In a robot's forearm drive, a gear turns the hollow input of a strain wave reducer. Take the input's end face as datum. The input is 70 mm across with a 51 mm bore, and has six M4 threads, 4.5 mm deep, on a 61 mm circle. A 48 mm liner with cables passes through. The driving pinion has module 1.5, 60 teeth and 20° pressure angle. Its axis is 99 mm away, and its teeth reach from 14.5 mm in front of the datum to 2.5 mm behind it. The room is 114 mm in diameter and holds an oil bath. Peak torque is 4.3 N m, at up to 3,300 rpm. One per robot, 100 robots a year.

The numbers ask for 2 × 99 / 1.5 - 60 = 72 teeth. The tip circle is 111 mm, which leaves 1.5 mm to the room's wall. The load is only 4.3 / 0.054 = 80 N, but the teeth run at about 18.5 m/s, so I harden and grind them for quietness. The blank is 42CrMo4, turned and hobbed.

The gear is as wide as the pinion, 17 mm. A recess 70 mm across and 2.5 mm deep fits over the input's end and centres it, and the 51 mm bore continues the input's.

Screws through the full width would be long for such short threads. I sink their heads 6.5 mm, which leaves 8 mm to clamp, so an M4 × 12 enters 4 mm. The counterbores come within 1.25 mm of the bore. That thin wall carries no load, but it must be drilled with care.

CAD program (CadQuery, mm):

```python
"""J4 gear. z = 0 is its front face, and z runs toward the reducer; the datum, the input's end face, lies at z = 14.5."""

import math
import cadquery as cq

CLEAR = {3: 3.4, 4: 4.5, 5: 5.5, 6: 6.6, 8: 9, 10: 11, 12: 13.5, 16: 17.5, 20: 22}  # ISO 273 medium
J4_REDUCER_BACK, J4_REDUCER_BORE = 32.5, 51
J4_GEARS = (1.5, 60, 72)
BACKLASH = 0.08
ELBOW_FACE = 210
J4_PLATE = 13
J4_HOUSING = 57
J4_GEAR_X = ELBOW_FACE + 16
J4_GEAR_W = 17
J4_SEAT = ELBOW_FACE + J4_PLATE + J4_HOUSING


def polar(r, angle, about=(0, 0)):
    return about[0] + r * math.cos(math.radians(angle)), about[1] + r * math.sin(math.radians(angle))


def circle_of(count, pcd, start=0, about=(0, 0)):
    return [polar(pcd / 2, start + 360 * k / count, about) for k in range(count)]


def rod(d, z0, z1, spots=((0, 0),)):
    return cq.Workplane("XY", origin=(0, 0, z0)).pushPoints(spots).circle(d / 2).extrude(z1 - z0)


def gear_outline(module, teeth, backlash, start=0):
    """Involute teeth, 20 degrees; a tooth's middle lies at the angle start."""
    pitch = module * teeth / 2
    base, root, tip = pitch * math.cos(math.radians(20)), pitch - 1.25 * module, pitch + module

    def involute(r):
        a = math.acos(min(base / r, 1))
        return math.tan(a) - a

    def half(r):
        return math.degrees((math.pi * module / 2 - backlash) / (2 * pitch) + involute(pitch) - involute(r))

    foot = max(base, root + 0.4 * module)
    heel = half(foot) + math.degrees(0.18 * module / root)
    profile = cq.Workplane("XY").moveTo(*polar(root, start - 360 / teeth + heel))
    for k in range(teeth):
        middle = start + 360 * k / teeth
        profile = (
            profile.lineTo(*polar(root, middle - heel))
            .lineTo(*polar(foot, middle - half(foot)))
            .threePointArc(polar(pitch, middle - half(pitch)), polar(tip, middle - half(tip)))
            .lineTo(*polar(tip, middle + half(tip)))
            .threePointArc(polar(pitch, middle + half(pitch)), polar(foot, middle + half(foot)))
            .lineTo(*polar(root, middle + heel))
        )
    return profile.close()


J4_INPUT_L = 7
J4_INPUT_D = 70
J4_GEAR_SPOTS = circle_of(6, 61)
J4_GEAR_BORE, J4_GEAR_GRIP, J4_GEAR_SEAT = J4_REDUCER_BORE, 8, J4_SEAT - J4_REDUCER_BACK - J4_INPUT_L - J4_GEAR_X


def make_j4_gear():
    return (
        gear_outline(J4_GEARS[0], J4_GEARS[2], BACKLASH)
        .extrude(J4_GEAR_W)
        .cut(rod(J4_GEAR_BORE, 0, J4_GEAR_W))
        .cut(rod(J4_INPUT_D, J4_GEAR_SEAT, J4_GEAR_W))
        .cut(rod(7.5, 0, J4_GEAR_SEAT - J4_GEAR_GRIP, J4_GEAR_SPOTS))
        .cut(rod(CLEAR[4], J4_GEAR_SEAT - J4_GEAR_GRIP, J4_GEAR_SEAT, J4_GEAR_SPOTS))
    )


result = make_j4_gear()
```
